This is the playing surface of a guitar neck: frets go into it, fingers and steel strings wear on it, and sweat gets everywhere. Datum is the nut's front edge on the centreline, at the glue face; y runs toward the body and x toward the treble side.

The neck below is 42 wide at y 0 and 56 at y 476.5, where it ends with 5.5 mm corners; it runs 9.5 behind the datum. Two 3 mm pins stand 2.7 out of it at (14, 438) and (-12, 53). The scale is 648 mm with 22 frets, whose wire has a 1.5 mm tang, 0.9 across its barbs. The nut is 42 × 5, its seat 2.5 above datum. A 15 mm adjusting wheel lies just under the glue face from y 470 to 475.5 and is turned with a bar from above. Players need position marks on the face and on the bass edge. 4,000 a year.

Rosewood is hard and oily enough to be played without lacquer. The board is 6 mm thick at the crown and flat underneath for gluing. Its 350 mm radius lowers the edges by 0.6 mm at the nut and 1.1 mm at the wide end.

A router cuts radius, pockets and outline, and a saw cuts the fret slots. They are 0.6 mm wide, so the barbs bite 0.15 mm into each wall. They follow the radius at 1.8 mm deep, 0.3 mm more than the tang, which leaves room for glue.

A notch 20.5 mm wide runs 7.5 mm in from the end and opens the wheel to the bar. It leaves 2.5 mm of wood before the last slot. Both pin holes are 3.3 mm deep and lie between frets, clear of the slots.

Nine bar pockets, 1.5 mm deep, mark the face, with a longer one at fret 12. Ten 2 mm holes take dots in the bass edge. The nut's slot is 5.3 mm long, 0.3 mm more than the nut.

The part in CadQuery (millimetres):

```python
"""Fingerboard.

Here y runs up the neck from the saddle line: the nut's front edge lies at y 648, so the brief's y is 648 less this one.
The glue face lies at z 3.
"""

import cadquery as cq

SCALE, FRETS = 648, 22
NUT_W = 42
NUT_T = 5
NUT_FLOOR = 5.5
BOARD_TAIL_Z = 7
GLUE_PLAY = 0.3
HEEL_Y, HEEL_W, HEEL_R, BOARD_END = 171.5, 56, 5.5, 657.5
GLUE_Z, BOARD_T, BOARD_R = 3, 6, 350
CROWN_Z = GLUE_Z + BOARD_T
SLOT_W = 0.6
SLOT_DEPTH = 1.8
MARKED, MARKER_L, LONG_MARKER_L, MARKER_W, MARKER_T = (3, 5, 7, 9, 15, 17, 19, 21), 18, 26, 3, 1.5
MARKER_PLAY, DOT_D, DOT_L, DOT_Z, DOT_PAIR = 0.1, 2, 2, 5.5, 8  # dots in the bass edge
INDEX_PINS = [(14, 210), (-12, 595)]
PIN_D = 3
PIN_DEPTH = 3.3
NOTCH_W = 20.5
NOTCH_L = 7.5
NOTCH_R = 3.5


def fret_y(n):
    return SCALE * 2 ** (-n / 12)


def half_width(y):
    return (NUT_W + (HEEL_W - NUT_W) * (SCALE - y) / (SCALE - HEEL_Y)) / 2


def marker_y(n):
    return (fret_y(n - 1) + fret_y(n)) / 2


def side_dots():
    ys = [marker_y(n) for n in MARKED] + [marker_y(12) + s * DOT_PAIR / 2 for s in (-1, 1)]
    return [(-half_width(y), y, DOT_Z) for y in ys]


def board_outline():
    return [(s * half_width(y), y) for s, y in ((-1, HEEL_Y), (1, HEEL_Y), (1, BOARD_END), (-1, BOARD_END))]


def wheel_notch():
    return (
        cq.Workplane("XY", origin=(0, HEEL_Y, 0))
        .rect(NOTCH_W, 2 * NOTCH_L)
        .extrude(2 * CROWN_Z)
        .edges("|Z")
        .fillet(NOTCH_R)
    )


def marker_pockets():
    return [(marker_y(n), MARKER_L) for n in MARKED] + [(marker_y(12), LONG_MARKER_L)]


crown = cq.Workplane("XZ", origin=(0, 0, CROWN_Z - BOARD_R)).circle(BOARD_R).extrude(-2 * SCALE)

board = (
    cq.Workplane("XY", origin=(0, 0, GLUE_Z))
    .polyline(board_outline())
    .close()
    .extrude(BOARD_T + 1)
    .edges("|Z and <Y")
    .fillet(HEEL_R)
    .intersect(crown)
    .cut(wheel_notch())
)

# Fret slots, which follow the radius
for n in range(1, FRETS + 1):
    slot = (
        cq.Workplane("XZ", origin=(0, fret_y(n), CROWN_Z - BOARD_R))
        .circle(BOARD_R + 1)
        .circle(BOARD_R - SLOT_DEPTH)
        .extrude(SLOT_W / 2, both=True)
    )
    board = board.cut(slot)

for z, length in ((NUT_FLOOR, NUT_T + GLUE_PLAY), (BOARD_TAIL_Z, BOARD_END - SCALE)):
    step = cq.Workplane("XY", origin=(0, SCALE + length / 2, z)).rect(2 * HEEL_W, length).extrude(BOARD_T)
    board = board.cut(step)

for y, length in marker_pockets():
    pocket = (
        cq.Workplane("XY", origin=(0, y, CROWN_Z - MARKER_T))
        .slot2D(length + MARKER_PLAY, MARKER_W + MARKER_PLAY)
        .extrude(BOARD_T)
    )
    board = board.cut(pocket)

pins = cq.Workplane("XY", origin=(0, 0, GLUE_Z)).pushPoints(INDEX_PINS).circle(PIN_D / 2).extrude(PIN_DEPTH)
board = board.cut(pins)

for x, y, z in side_dots():
    dot = cq.Workplane("YZ", origin=(x - 1, y, z)).circle(DOT_D / 2).extrude(DOT_L + 1)
    board = board.cut(dot)

result = board
```
